Wires leave a robot joint through a thin metal tube and turn aside at its mouth. As the joint turns, up to one turn each way, they rub on the edge. A bush must protect them.

- The tube's bore is 21 mm and its end is 25 mm across. Its end face is the datum.
- The wire bundle is 4.2 mm thick, with fine PTFE insulation.
- Plugs are threaded through when the arm is built; they need an opening of at least 18 mm.
- The bush must stay in place for the arm's life, with no load but the wires' rubbing.
- Dry, 0 to 50 °C outside the joint, somewhat warmer inside.
- 8,000 a year.

The wires need a smooth, rounded edge that is softer than metal, so the bush is moulded in PA6, which slides well and wears little.

Room for the plugs decides the wall. The way through is 19 mm at its mouth and barely narrower at the far end, which leaves a spigot wall of 0.9 mm. The spigot is 20.8 mm across and 4 mm long; its 0.2 mm of play in the tube takes adhesive. Spigot and bore both lean by 1° the same way, so the wall stays even and the part leaves the mould.

A lip 2 mm thick and 25 mm across seats on the tube's end and covers its edge. Its inner edge is a full 2 mm radius, so the wires bend over a curve wherever they lean as the joint turns.

The model, in build123d:

```python
"""Shoulder axle bush."""

import math
from types import SimpleNamespace
from build123d import *

UPPER_OFFSET = 176
DRAFT = 1
SLIDE_GAP, NOSE_RELIEF = 1.2, 0.8  # a neck ends so far short of the seam, and the next housing begins so far beyond it


def seam_size(name, d, band, rubber, bore, wall, screw, length, count, edge):
    """A greased spigot in a neck, held by radial screws under a rubber band; z = 0 at the band's far edge. The screws stand edge from the neck's end."""
    s = SimpleNamespace(**locals())
    s.neck_d, s.neck = d - 2 * rubber, band - SLIDE_GAP
    s.z_screw, s.z_tip = -SLIDE_GAP - edge, -band + 0.5
    s.angles = [(k + 0.5) * 360 / count for k in range(count)]
    return s


SHOULDER_SEAM = seam_size("Shoulder", d=151, band=14, rubber=1.5, bore=137, wall=8, screw=4, length=12, count=20, edge=7.4)
BEARING_WIDTH, TUBE_BEARING_WIDTH = 7, 4  # series 68 and 67
STAR = 2
LINING = 0.5
LINING_FRICTION = 0.4
PRESSURE_RING = 1
WAVE_SWING = 0.6
SHIM, WASHER_WIDTH = 0.5, 5  # the shim is picked with a torque wrench on the star, and sets the slip torque
CODE_RING, CODE_GAP = 3.5, 0.4  # encoder rings and their air gap
CODE_HUB = 4.5
CABLE_TUBE_WALL = 2.5
BUSH_WALL, BUSH_SPIGOT, BUSH_LIP, BUSH_PLAY = 1, 4, 2, 0.2  # bell mouth of the cable tube
CAM_KEY_LENGTH = 10
READER = (6, 8, 2.3)
HEAT_PLATE = 4
BOARD = 1.6
WIRE_PLATE_RISE = 15
BOARD_SHIM = 0.4


def joint_size(**sizes):
    """z runs along the joint from output to cap, x out of the side port, from where their axes cross."""
    j = SimpleNamespace(**sizes)
    j.r, j.port_r, j.flex_r = j.seam.d / 2, (j.seam.d - j.seam.rubber) / 2, j.frame * 1.27
    j.z_nose = -j.nose
    j.z_lip = j.z_nose + NOSE_RELIEF
    j.z_out = j.z_nose + j.flange
    j.z_ring = j.z_out + j.screw + 1
    j.z_hat = j.z_ring + j.ring
    j.z_plate = j.z_hat + j.hat
    j.z_seat = j.z_plate + j.plate
    j.z_front = j.z_out + 3 - BEARING_WIDTH
    j.z_teeth = j.z_out + 5
    j.z_rear = j.z_seat - 2.5 - BEARING_WIDTH
    j.z_rollers = j.z_hat - 3 - j.roller
    j.z_stack = j.z_seat + 1.5 + j.winding
    j.z_stack_end = j.z_stack + j.stack
    j.z_sleeve = j.z_stack_end + 2.5
    j.z_leads = j.z_stack_end + j.winding + 1.5
    j.z_guard = j.z_leads + 1.2
    j.z_star = j.z_leads + 3.5
    j.z_pressure = j.z_star + STAR + LINING
    j.z_clip = j.z_pressure + PRESSURE_RING + j.wave + WAVE_SWING + SHIM
    j.z_post = j.z_star + 10.5
    j.z_deck = j.z_post + HEAT_PLATE
    j.z_board = j.z_deck + BOARD_SHIM
    j.z_parts = j.z_board + BOARD
    j.z_motor_code = j.z_board - READER[2] - CODE_GAP - CODE_RING
    j.z_shaft_end = j.z_motor_code + CODE_RING
    j.z_steady = j.z_shaft_end - TUBE_BEARING_WIDTH
    j.z_output_code = j.z_parts + READER[2] + CODE_GAP
    j.z_hub = j.z_output_code + CODE_RING + CODE_HUB
    j.z_wire = j.z_deck + WIRE_PLATE_RISE
    j.z_axle_tie, j.z_port_tie = j.crown - 12, j.z_parts + 11
    j.z_key = j.z_teeth + 1 + CAM_KEY_LENGTH / 2
    j.z_mouth = j.z_front - 8
    j.x_face = j.port + j.seam.neck
    j.room_r, j.deck_r, j.post_r = j.gear_d / 2 - 1, j.gear_d / 2 - 2, j.motor_d / 2 + 5.5
    j.collar_r, j.hat_pilot_r, j.lead_r = j.gear_d / 2 - 0.4, j.race_r + 2, j.gap_d / 2 + 2
    j.guard_r = j.motor_d / 2 + 1
    j.washer_d = j.star_bore + 2 * WASHER_WIDTH
    j.wave_newtons = round(2000 * j.brake_nm / LINING_FRICTION / (j.star_bore + j.washer_d), -1)
    j.sockets = {**j.sockets, "brake": "PH 2"}
    j.gear_angles = [(k + 0.5) * 360 / j.screws for k in range(j.screws)]
    return j


SHOULDER = joint_size(
    name="Shoulder", seam=SHOULDER_SEAM, nose=81, port=UPPER_OFFSET - 81 - SHOULDER_SEAM.band, blend=5,
    rim=55.5, slope=19, crown=93, tilt=7, dome=4.5, round=12, cap_r=63, cap_angles=(30, 90, 150, 210, 270, 330), stays=(150, 210),
    frame=32, gear_d=142, flange=7, ring=33, hat=4, plate=8, teeth=14, race_r=55.5, roller=5,
    screw=5, screws=12, ring_screw_r=65.5, ring_screw=55, out_screw_r=48, out_screw=20,
    front=(6808, 40, 52), rear=(6809, 45, 58), steady=(6705, 25, 32), cam_bore=43, shaft_bore=30, tube_d=26,
    motor_d=94, stack=27, winding=5.5, gap_d=70, rotor_bore=51, motor_nm=3.5, motor_rpm=2020, motor_amps=15,
    star_bore=40, groove=37.5, clip=1.75, wave=0.6, brake_nm=4.2, brake=(39, 242),
    code_bore=36, motor_code_d=55, output_code_d=44, hub_screw=168, posts=(55, 180, 300), dowels=(90, 330), leads=75, tab=0,
    board_screws=[(63, a) for a in (45, 122, 184, 258, 318)], data={"axle": (54, -16), "port": (54, 16)},
    plugs={"axle": (40, -22), "port": (40, 22), "motor": (50, 112), "brake": (50, 272)}, sockets={"axle": "Nano-Fit 2x3", "port": "Nano-Fit 2x3", "motor": "MR30 3"},
    grams=dict(outer=1350, rollers=69, inner=950, seal=12, flex=270, cam=290, stator=630, rotor=325, front=33, rear=40, steady=7),
    lead_size="AWG16", lengths=dict(motor=(43, 65), brake=45, axle=(70, 90), port=(35, 28)), gear_nm=(280, 430, 840), rated=280, peak=330, speed=120)


def tan(degrees):
    return math.tan(math.radians(degrees))


def half_section(points, blends=None):
    """blends gives some of the corners a radius."""
    with BuildSketch(Plane.XZ) as sketch:
        with BuildLine():
            Polyline(*points, close=True)
        make_face()
        for corner, radius in (blends or {}).items():
            fillet(sketch.vertices().sort_by_distance(corner)[0], radius)
    return sketch.sketch


def bell_mouth(j):
    """The way through the axle bush; z = 0 at the cable tube's end."""
    r, rim = j.tube_d / 2 - CABLE_TUBE_WALL - BUSH_WALL, j.tube_d / 2 - 0.5
    with BuildPart() as room:
        with BuildSketch(Plane.XZ):
            with BuildLine():
                Polyline((r, 0), (r - BUSH_SPIGOT * tan(DRAFT), BUSH_SPIGOT), (0, BUSH_SPIGOT), (0, -BUSH_LIP - 1), (rim, -BUSH_LIP - 1), (rim, -BUSH_LIP), (r + BUSH_LIP, -BUSH_LIP))
                TangentArc((r + BUSH_LIP, -BUSH_LIP), (r, 0), tangent=(-1, 0))
            make_face()
        revolve(axis=Axis.Z)
    return room.part


j = SHOULDER

spigot, rim = j.tube_d / 2 - CABLE_TUBE_WALL - BUSH_PLAY / 2, j.tube_d / 2 - 0.5
with BuildPart() as bush:
    revolve(half_section([(0, -BUSH_LIP), (rim, -BUSH_LIP), (rim, 0), (spigot, 0), (spigot - BUSH_SPIGOT * tan(DRAFT), BUSH_SPIGOT), (0, BUSH_SPIGOT)]), Axis.Z)
    add(bell_mouth(j), mode=Mode.SUBTRACT)

result = bush.part
```
